Four motor leads, each 1.3 mm thick, leave a stepper through a notch in the top of its rear bell. We need a piece that closes the notch and brings the leads out side by side. They will be potted in it, so that a pull doesn't reach their solder joints; the resin must not run into the motor.

Measure rearward from the stator's face and upward from the axis. The notch is 7.6 wide, open toward the stator and round at its rear end, 9.4 back. The bell's wall reaches from 25.7 to 28.05 up. Below it the coil former's outer face lies at 24.6. The former has two tabs with a 6.6 gap between them, 1 thick, behind a rim 4 back. The leads come up at 6.8. The bell slides on from behind and must trap the piece without a fastener. Quantity: 1,000 a year.

Bell and former can do all the holding, so the piece needs only edges for them to catch. It is moulded in PA6, which is tough enough for thin lips.

The body follows the notch with 0.15 of play a side and ends flush with the bell. At its inner face a lip, 9.6 wide and 0.6 thick, lies behind the bell's wall and stops it from coming out. It has 0.2 of play under the drafted wall, and the leads pull behind it, so a loose piece could rise and tip by up to 0.5 where they pass, and a pull would reach the solder joints. The 3.5 between their pads and the throat is too short for slack in leads this thick. The play is filled instead: the lip gets a coat of the potting resin underneath as it goes onto the former, and one 0.4 thick on top just before the bell slides on. That still reaches the wall if the piece has sunk through the 0.1 above the former. Both coats must set before the leads are potted. From 8.5 back the notch cuts into the bell's back, and leaves a ledge level with the piece's inner face. A piece that has sunk would catch on it, so its rear end is relieved by 0.4 underneath. A tongue 6.5 wide drops between the former's tabs and keeps it in place until the bell is on.

The leads pass a throat of 5.2 x 1.3, which four of them fill side by side. Six gaps of about 0.18 mm² remain between the round leads and the throat's walls, so the resin must be thixotropic, or it runs into the motor. Above it a cup of 5.5 x 2, 2.2 deep, holds the potting round them. The thick end near the stator is hollowed from inside to leave walls of about 1.2, and 1.8 toward the cup, so that it doesn't sink as it cools.

The model, in CadQuery:

```python
"""Lead insert. Fills the bell's notch; its lip lies between the bell's wall and the coil former, and its tongue between the former's tabs.
Z runs rearward from the stator's face, and Y up from the motor's axis."""

import cadquery as cq

BODY = 56.4  # NEMA 23
MOTOR_W = 56.1  # across the stator and the bell
YOKE_AF = 49.4
FORMER_WALL = 1
FORMER_PLAY = 0.1
RIM_H = 4
TAB_GAP = 6.6
EXIT_W, EXIT_L = 7.6, 9.4
EXIT_PLAY, EXIT_LIP, EXIT_LIP_T, EXIT_LIP_L, EXIT_WALL = 0.15, 1, 0.6, 3.5, 1.2
EXIT_CUP_W, EXIT_CUP_L, EXIT_CUP_DEPTH, EXIT_SLOT_Z = 5.5, 2, 2.2, 6.8
EXIT_RELIEF_Z, EXIT_RELIEF_DEPTH = 8.2, 0.4  # over the ledge in the bell's back, which begins at 8.5
WIRE_D = 1.3


def exit_outline(play=0.0):
    """The lead exit seen from above: open toward the stator, round at the rear."""
    r = EXIT_W / 2 - play
    straight = EXIT_L - EXIT_W / 2
    return (
        cq.Sketch()
        .segment((-r, 0), (r, 0))
        .segment((r, straight))
        .arc((0, straight + r), (-r, straight))
        .close()
        .assemble()
    )


def lead_insert_hollow():
    return (
        cq.Workplane("XY", origin=(0, YOKE_AF / 2, EXIT_WALL))
        .box(
            EXIT_W - 2 * (EXIT_PLAY + EXIT_WALL),
            (MOTOR_W - YOKE_AF) / 2 - EXIT_WALL,
            RIM_H - EXIT_WALL,
            centered=(True, False, False),
        )
        .edges("|Y")
        .fillet(0.6)
    )


inside = YOKE_AF / 2
piece = (
    cq.Workplane("XZ", origin=(0, inside, 0))
    .placeSketch(exit_outline(EXIT_PLAY))
    .extrude(-(MOTOR_W / 2 - inside))
)

# the lip is bedded in potting resin above and below, which fills its play
lip = cq.Workplane("XY", origin=(0, inside, 0)).box(
    EXIT_W + 2 * EXIT_LIP, EXIT_LIP_T, EXIT_LIP_L, centered=(True, False, False)
)
tongue = cq.Workplane("XY", origin=(0, inside - FORMER_WALL, RIM_H)).box(
    TAB_GAP - FORMER_PLAY, FORMER_WALL, EXIT_WALL, centered=(True, False, False)
)
piece = piece.union(lip).union(tongue)

# a throat that the four leads nearly fill, so that a thixotropic resin stays in the cup above it
throat = (
    cq.Workplane("XZ", origin=(0, inside, EXIT_SLOT_Z))
    .slot2D(4 * WIRE_D, WIRE_D)
    .extrude(inside - BODY / 2)
)
cup = (
    cq.Workplane("XZ", origin=(0, MOTOR_W / 2, EXIT_SLOT_Z))
    .slot2D(EXIT_CUP_W, EXIT_CUP_L)
    .extrude(EXIT_CUP_DEPTH)
)
piece = piece.cut(throat).cut(cup).cut(lead_insert_hollow())

# lets the bell slide home even if the piece lies low on the former
relief = cq.Workplane("XY", origin=(0, inside, EXIT_RELIEF_Z)).box(
    EXIT_W, EXIT_RELIEF_DEPTH, EXIT_L - EXIT_RELIEF_Z, centered=(True, False, False)
)

result = piece.cut(relief)
```
